A small underwater robot is hauled out of the pool by a snap hook of 5 mm wire, at a point 308 mm aft of its stern wall and 135 mm above two M5 threads in that wall, which are 20 mm apart side by side. The piece that links them takes 160 N, pulling aft and 20 degrees upward. Someone will also lift straight up at times, and it must not break then. A foam block fills the space from 9 to 115 mm behind the wall, down to 24.5 mm below the threads, so the link has to pass beneath it. The block's lower front edge is bevelled by 6 mm to make room for a bend. One a year, for fresh water and bare hands.

One bent strip can go down the wall, back under the foam, up to the hook's height and level out into an eye. I cut it from 5 mm 6061-T6 and bend it three times, with a 20 mm inside radius because this temper cracks in tight bends.

Along the line, the worst place is the lower knee, 161 mm behind the wall: 17 N m over 40 x 5²/6 = 167 mm³ is 102 MPa.

A straight lift is harder on the root, with 160 N x 305 mm = 49 N m. There the strip is 60 mm wide, or 49 mm without its two screw holes, which gives 240 MPa. That is close to yield but short of breaking; at 40 mm wide it would be 400 MPa. It tapers to 40 mm before the knee.

The 22 mm eye lets the hook swing, with 9 mm of metal round it. It and the screw holes lie near bends and are drilled afterwards.

CAD program (CadQuery, mm):

```python
"""Tail. X runs forward from the hull's middle and Z up from the ground: the stern wall is at x = -160, and its two threads are at z = 218."""

import math

import cadquery as cq

CLEAR = {2.5: 2.9, 3: 3.4, 4: 4.5, 5: 5.5}
BEND_R = {1.5: 1.5, 3: 4, 5: 20}  # inside bend radius for each sheet; the 5 mm tail is 6061-T6
HULL_L = 320
FRAME_PITCH = 20
TAIL_W, TAIL_T, TAIL_Z, TAIL_SCREW_Z, TAIL_TOP = 40, 5, 185, 218, 236
TAIL_ROOT_W, TAIL_TAPER_XS = 60, (-190, -265)  # it widens under the stern block
TAIL_KNEE_X, TAIL_NECK_X, EYE_Z, EYE_X, EYE_D, TAIL_END_X, TAIL_CORNER = -321, -445, 353, -468, 22, -488, 10

# The two skins of the strip, with sharp corners
half_t = TAIL_T / 2
slope = math.atan2(EYE_Z - TAIL_Z, TAIL_KNEE_X - TAIL_NECK_X)
miter = half_t * math.tan(slope / 2)
lower = [
    (-HULL_L / 2, TAIL_TOP),
    (-HULL_L / 2, TAIL_Z - half_t),
    (TAIL_KNEE_X - miter, TAIL_Z - half_t),
    (TAIL_NECK_X - miter, EYE_Z - half_t),
    (TAIL_END_X, EYE_Z - half_t),
]
upper = [
    (-HULL_L / 2 - TAIL_T, TAIL_TOP),
    (-HULL_L / 2 - TAIL_T, TAIL_Z + half_t),
    (TAIL_KNEE_X + miter, TAIL_Z + half_t),
    (TAIL_NECK_X + miter, EYE_Z + half_t),
    (TAIL_END_X, EYE_Z + half_t),
]

tail = cq.Workplane("XZ").polyline(lower + upper[::-1]).close().extrude(TAIL_ROOT_W / 2, both=True)

# Bends: the inside radius on one skin, and a sheet thickness more on the other
inside = BEND_R[TAIL_T]
outside = inside + TAIL_T
bends = [
    (upper[1], inside),
    (lower[1], outside),
    (upper[2], inside),
    (lower[2], outside),
    (lower[3], inside),
    (upper[3], outside),
]
for (x, z), radius in bends:
    tail = tail.edges(cq.selectors.NearestToPointSelector((x, 0, z))).fillet(radius)

# Outline seen from above
side = [
    (0, TAIL_ROOT_W / 2),
    (TAIL_TAPER_XS[0], TAIL_ROOT_W / 2),
    (TAIL_TAPER_XS[1], TAIL_W / 2),
    (TAIL_END_X + TAIL_CORNER, TAIL_W / 2),
    (TAIL_END_X, TAIL_W / 2 - TAIL_CORNER),
]
outline = (
    cq.Workplane("XY")
    .polyline(side + [(x, -y) for x, y in side[::-1]])
    .close()
    .extrude(EYE_Z + TAIL_T)
)
tail = tail.intersect(outline)

# Eye and screw holes
eye = cq.Workplane("XY", origin=(EYE_X, 0, EYE_Z + half_t)).circle(EYE_D / 2).extrude(-TAIL_T)
screws = (
    cq.Workplane("YZ", origin=(-HULL_L / 2, 0, TAIL_SCREW_Z))
    .rarray(FRAME_PITCH, 1, 2, 1)
    .circle(CLEAR[5] / 2)
    .extrude(-TAIL_T)
)

result = tail.cut(eye).cut(screws)
```
